Back half of a toy's hand-held transmitter. Datum: back face, midway between the sticks; y away from the pilot, z toward the face.

- Meets the front half at z 14.5, on an outline about 104 x 72 mm with two grips. The front half has a rebate 1.15 mm in from its outside, 1.7 mm deep.
- Four 2.2 x 6.5 screws go up into the front half at (±25, 20) and (±41, -30), with 4.9 mm of thread past the seam.
- Holds three AAA cells (10.5 x 44.5 mm at most) side by side, loaded from the back, and four contacts 0.3 mm thick that must not touch each other.
- Two of the contacts, at opposite ends of the cells, have a solder tag 2 mm wide that points toward the face. From the left one a 0.8 mm lead crosses above the cells to the right at y -13.4, between the keys' solder pins at y -11.2 and -15.7.
- A door 54 x 36 x 1.4 mm, centred at (0, -3), closes flush with two hooks at x ±12 and a 2.2 x 6.5 screw at (0, 17.7). The screw sits in an ear of the door, 7.6 mm wide, that reaches y 21.5; round the screw the ear has a cup 6 mm across that reaches in to z 3.2.
- Above the cells, solder pins reach down to z 15.6 and two screw heads, at (±15, 13), to z 14.8.
- A sounder sits at (-32.5, -11.7).
- A hand presses the case on a table with 100 N.
- Yearly need: 300,000.

Both the 100 N press and the cells load this half, so the screw positions double as columns. Four hollow towers with 1.2 mm walls run from back to seam; each sees 25 N / 22.6 mm² = 1.1 MPa. The screws lie sunk inside them.

It is one ABS moulding, 1.6 mm thick and 2.3 mm at the rim, where a lip 1.4 mm high enters the front half with 0.15 mm of play. The cell bay is 51 x 33 mm. Its roof tops out at z 13.4, 1.4 mm below the screw heads and 2.2 mm below the solder pins. Walls of 1.2 mm give each contact its own pocket, and lugs hold it there.

The door lies in a recess on a 1.6 mm ledge, with slots for its hooks, a screw boss and a nail notch to lift it. Six 1.8 mm holes let the sounder be heard. Three pairs of lugs on the roof keep a cell lead clear of the pins. Everything opens along z, so a two-plate mould does it.

The model, in CadQuery:

```python
"""Rear shell."""

import math
import cadquery as cq

ON_BASE = (True, True, False)
DRAFT = 0.7
TX_WALL, TX_RIM_WALL, SEAM_Z, LIP_RISE, LIP_PLAY = 1.6, 2.3, 14.5, 1.4, 0.15  # thickness of wall and rim, height of seam, the lip's height and play
OUTLINE = [  # right half: x and y of the rim, then how far the face and the back lie inside it
    (0, 28.4, 3.5, 5), (7, 27.9, 3.5, 5), (13.3, 26.3, 2.6, 3.4), (18.5, 27.1, 3.2, 4), (24, 27.7, 3.6, 4), (30, 26.8, 3.8, 4.5),
    (36, 22.8, 4.4, 5), (40, 15.8, 5.5, 6.5), (44, 7.4, 6.5, 7.5), (47.6, -1.2, 7.5, 8), (50.6, -10.5, 9, 8), (52, -22, 9.5, 7),
    (51.2, -32, 8.2, 5.5), (47.6, -40.5, 6.8, 4.5), (41.3, -43.9, 6.6, 4.5), (34.5, -41.4, 6, 4.5), (28.5, -36.2, 5.5, 4.5),
    (22.5, -32.6, 4.8, 4.5), (12, -31.7, 4.4, 4.5), (0, -31.6, 4.4, 4.5)]
SHELL_SCREWS = [(25, 20), (41, -30)]
TX_SCREW, BOSS_D, TX_PILOT_D, TX_HOLE_D, WELL_D = (2.2, 6.5), 4.8, 1.7, 2.4, 4.8
TX_LEAD_D = 0.8
CLIP_X, CLIP_Y, CLIP = (-19, 0, 21), -13.4, (2.4, 1, 1.4)  # pairs of lugs keep the black lead on the bay's roof, between the keys' pins
SOUNDER_AT, VENT_D, VENT_PITCH = (-32.5, -11.7), 1.8, 3.2  # sounder under the board, and its holes in the back
AAA_PITCH = 10.9
BAY_Y, BAY_HALF_L, BAY_HALF_W, BAY_TOP, BAY_WALL = -3, 25.5, 16.5, 12.2, 1.2  # bay for three AAA cells
DOOR_T, DOOR_LAP, DOOR_PLAY, DOOR_EAR_R, DOOR_TAB_X, DOOR_TAB_W = 1.4, 1.5, 0.2, 3.8, 12, 6
NOTCH_X, NOTCH_W, NOTCH_OUT, NOTCH_IN, NOTCH_DEPTH = 9.5, 8, 2.2, 0.4, 1.9  # nail notch beside the door's ear
DOOR_SCREW_Y, DOOR_SCREW_Z = BAY_Y + BAY_HALF_W + 4.2, 2
CONTACT_SLOT = 1
LUG_W = 3.6
LUG_H = 5
TAG_W = 2
TAG_Y = 2
DIVIDER_T = 1.2
DIVIDER_OUT = 1.4


def tan(degrees):
    return math.tan(math.radians(degrees))


def both_sides(points):
    return [(side * x, y) for side in (-1, 1) for x, y in points]


def shell_outline(z, inset, share=0.0):
    """The rim at height z, drawn in by inset, and by a share of the way to the back."""
    rows = OUTLINE + [(-x, *rest) for x, *rest in OUTLINE[-2:0:-1]]
    points = []
    for k, row in enumerate(rows):
        before, after = rows[k - 1], rows[(k + 1) % len(rows)]
        inward = cq.Vector(after[1] - before[1], before[0] - after[0], 0).normalized()
        points.append(cq.Vector(row[0], row[1], z) + inward * (inset + share * (row[3] - inset)))
    spline = cq.Edge.makeSpline(points, periodic=True, parameters=list(range(len(points) + 1)))
    return cq.Wire.assembleEdges([spline])


def pillow(wall=0.0, rim_wall=0.0):
    """The rear half of the case as one solid, or the room inside it. It reaches past the seam."""
    depth = SEAM_Z - wall
    start = -LIP_RISE - (1 if wall else 0)
    rows = [(start, start / depth * 0.09)] + [(depth * rise, share) for rise, share in ((0.17, 0.02), (0.42, 0.075), (0.66, 0.2), (0.84, 0.41), (0.955, 0.69), (1, 1))]
    return cq.Solid.makeLoft([shell_outline(SEAM_Z - height, rim_wall, share) for height, share in rows])


def rim_prism(inset, z0, z1):
    return cq.Solid.extrudeLinear(shell_outline(z0, inset), [], cq.Vector(0, 0, z1 - z0))


def cones(points, z, r1, r2, height):
    cone = cq.Solid.makeCone(r1, r2, height)
    return (
        cq.Workplane("XY", origin=(0, 0, z))
        .pushPoints(points)
        .eachpoint(lambda loc: cone.moved(loc), True)
    )


def door_prism(play, z, height):
    """The door's outline, with the ear for its screw, as a prism."""
    ear = (
        cq.Workplane("XY", origin=(0, DOOR_SCREW_Y - DOOR_EAR_R, z))
        .slot2D(4 * DOOR_EAR_R + 2 * play, 2 * (DOOR_EAR_R + play), 90)
        .extrude(height)
    )
    return (
        cq.Workplane("XY", origin=(0, BAY_Y, z))
        .rect(2 * (BAY_HALF_L + DOOR_LAP + play), 2 * (BAY_HALF_W + DOOR_LAP + play))
        .extrude(height)
        .edges("|Z")
        .fillet(1 + play)
        .union(ear)
    )


def cell_rows():
    return [BAY_Y + k * AAA_PITCH for k in (-1, 0, 1)]


def tag_places():
    """Where the tags of the minus and the plus contact pass through the bay's roof."""
    return [(-BAY_HALF_L + CONTACT_SLOT / 2, cell_rows()[0] + TAG_Y), (BAY_HALF_L - CONTACT_SLOT / 2, cell_rows()[2] + TAG_Y)]


def nail_notch(under, z, height, more=0.0):
    """It reaches so far under the door's edge."""
    return (
        cq.Workplane("XY", origin=(NOTCH_X, BAY_Y + BAY_HALF_W + DOOR_LAP + (NOTCH_OUT - under) / 2, z))
        .rect(NOTCH_W + 2 * more, NOTCH_OUT + under + 2 * more)
        .extrude(height)
        .edges("|Z")
        .fillet(1 + more)
    )


def bay_block(wall):
    """The cell bay from inside the case: its box and the ledge that the door lies on."""
    screw_seat = (
        cq.Workplane("XY", origin=(0, DOOR_SCREW_Y, 0.5))
        .circle(DOOR_EAR_R - 0.8 + wall)
        .extrude(DOOR_SCREW_Z + 1.2 + wall - 0.5)
    )
    return (
        cq.Workplane("XY", origin=(0, BAY_Y, 0.5))
        .rect(2 * (BAY_HALF_L + wall + 0.15), 2 * (BAY_HALF_W + wall + 0.15))
        .extrude(BAY_TOP + wall - 0.5, taper=DRAFT)
        .union(door_prism(DOOR_PLAY + wall, 0.5, DOOR_T + wall - 0.5))
        .union(nail_notch(NOTCH_IN, 0.5, NOTCH_DEPTH + wall - 0.5, wall))
        .union(screw_seat)
    )


def tab_slots():
    """Openings in the bay's ledge for the door's tabs, which hook over the back wall."""
    edge = BAY_Y - BAY_HALF_W
    tabs = [(DOOR_TAB_X, 0), (-DOOR_TAB_X, 0)]
    upper = (
        cq.Workplane("XY", origin=(0, edge - 2.2, TX_WALL))
        .pushPoints(tabs)
        .box(DOOR_TAB_W + 0.6, 5, 2, centered=ON_BASE)
    )
    lower = (
        cq.Workplane("XY", origin=(0, edge - 0.7, DOOR_T))
        .pushPoints(tabs)
        .box(DOOR_TAB_W + 0.6, 2, 1, centered=ON_BASE)
    )
    return upper.union(lower)


def screw_towers(wall):
    """The hollow towers in which the case screws lie."""
    return cones(
        both_sides(SHELL_SCREWS), 0.8,
        WELL_D / 2 + wall + (SEAM_Z - 0.8) * tan(DRAFT), WELL_D / 2 + wall, SEAM_Z - 0.8 - (BAY_WALL - wall),
    )


def cell_bay():
    """The room for the cells, less the lugs, walls and ribs that stand in it."""
    roof = cq.Workplane("XY", origin=(0, BAY_Y, BAY_TOP))
    # lugs that hold the contacts
    lugs = (
        roof.rarray(2 * (BAY_HALF_L - CONTACT_SLOT - 0.5), AAA_PITCH, 2, 4)
        .rect(1, LUG_W)
        .extrude(-LUG_H, taper=0.5)
    )
    # the walls of the contacts' pockets
    roof = cq.Workplane("XY", origin=(0, BAY_Y, BAY_TOP))
    dividers = (
        roof.pushPoints([(end * BAY_HALF_L, y) for end in (1, -1) for y in (end * AAA_PITCH / 2, -1.5 * AAA_PITCH, 1.5 * AAA_PITCH)])
        .rect(2 * DIVIDER_OUT, DIVIDER_T)
        .extrude(DOOR_T - BAY_TOP, taper=0.5)
    )
    # ribs between the cells
    roof = cq.Workplane("XY", origin=(0, BAY_Y, BAY_TOP))
    ribs = roof.rarray(1, AAA_PITCH, 1, 2).rect(BAY_HALF_L, 1.1).extrude(-2.8)
    return (
        cq.Workplane("XY", origin=(0, BAY_Y, 0))
        .rect(2 * (BAY_HALF_L + BAY_TOP * tan(DRAFT)), 2 * (BAY_HALF_W + BAY_TOP * tan(DRAFT)))
        .extrude(BAY_TOP, taper=DRAFT)
        .cut(lugs)
        .cut(dividers)
        .cut(ribs)
    )


def make_rear_shell():
    shell = cq.Workplane(obj=pillow()).cut(cq.Workplane(obj=pillow(TX_WALL, TX_RIM_WALL)))
    # leaves the lip that enters the front shell
    around_lip = (
        cq.Workplane("XY", origin=(0, 0, SEAM_Z))
        .box(140, 140, 2 * LIP_RISE, centered=ON_BASE)
        .cut(cq.Workplane(obj=rim_prism(TX_RIM_WALL / 2 + LIP_PLAY, SEAM_Z, SEAM_Z + 2 * LIP_RISE)))
    )
    shell = shell.cut(around_lip).union(bay_block(BAY_WALL)).union(screw_towers(BAY_WALL))

    door_screw = [(0, DOOR_SCREW_Y)]
    boss = cones(door_screw, DOOR_T, BOSS_D / 2 + 0.1, BOSS_D / 2 - 0.05, DOOR_SCREW_Z + TX_SCREW[1])
    # ties that boss to the bay
    tie = (
        cq.Workplane("XY", origin=(0, DOOR_SCREW_Y - BOSS_D / 2, DOOR_T))
        .rect(BOSS_D - 0.8, BOSS_D - 1.6)
        .extrude(DOOR_SCREW_Z + TX_SCREW[1], taper=DRAFT)
    )
    shell = shell.union(boss).union(tie)

    shell = (
        shell.cut(cell_bay())
        .cut(door_prism(DOOR_PLAY, 0, DOOR_T))
        .cut(nail_notch(NOTCH_IN, 0, NOTCH_DEPTH))
    )

    clips = (
        cq.Workplane("XY", origin=(0, CLIP_Y, BAY_TOP + BAY_WALL))
        .pushPoints([(x, side * (TX_LEAD_D + CLIP[1]) / 2) for x in CLIP_X for side in (-1, 1)])
        .box(*CLIP, centered=ON_BASE)
    )
    shell = shell.union(clips).cut(tab_slots())

    screw_seat = (
        cq.Workplane("XY", origin=(0, DOOR_SCREW_Y, 0))
        .circle(DOOR_EAR_R - 0.8 + DOOR_PLAY)
        .extrude(DOOR_SCREW_Z + 1.2)
    )
    pilot = cones(door_screw, 0, TX_PILOT_D / 2 + 0.06, TX_PILOT_D / 2 - 0.08, DOOR_SCREW_Z + TX_SCREW[1] + DOOR_T)
    shell = shell.cut(screw_seat).cut(pilot)

    wells = cones(both_sides(SHELL_SCREWS), 0, WELL_D / 2 + (SEAM_Z - TX_WALL) * tan(DRAFT), WELL_D / 2, SEAM_Z - TX_WALL)
    screw_holes = cq.Workplane("XY").pushPoints(both_sides(SHELL_SCREWS)).circle(TX_HOLE_D / 2).extrude(SEAM_Z)
    shell = shell.cut(wells).cut(screw_holes)

    tag_slots = (
        cq.Workplane("XY", origin=(0, 0, BAY_TOP - 1))
        .pushPoints(tag_places())
        .box(CONTACT_SLOT, TAG_W + 0.6, BAY_WALL + 2, centered=ON_BASE)
    )
    vents = (
        cq.Workplane("XY", origin=(*SOUNDER_AT, 0))
        .rarray(VENT_PITCH, VENT_PITCH, 2, 3)
        .circle(VENT_D / 2)
        .extrude(2 * TX_WALL)
    )
    return shell.cut(tag_slots).cut(vents)


result = make_rear_shell()
```
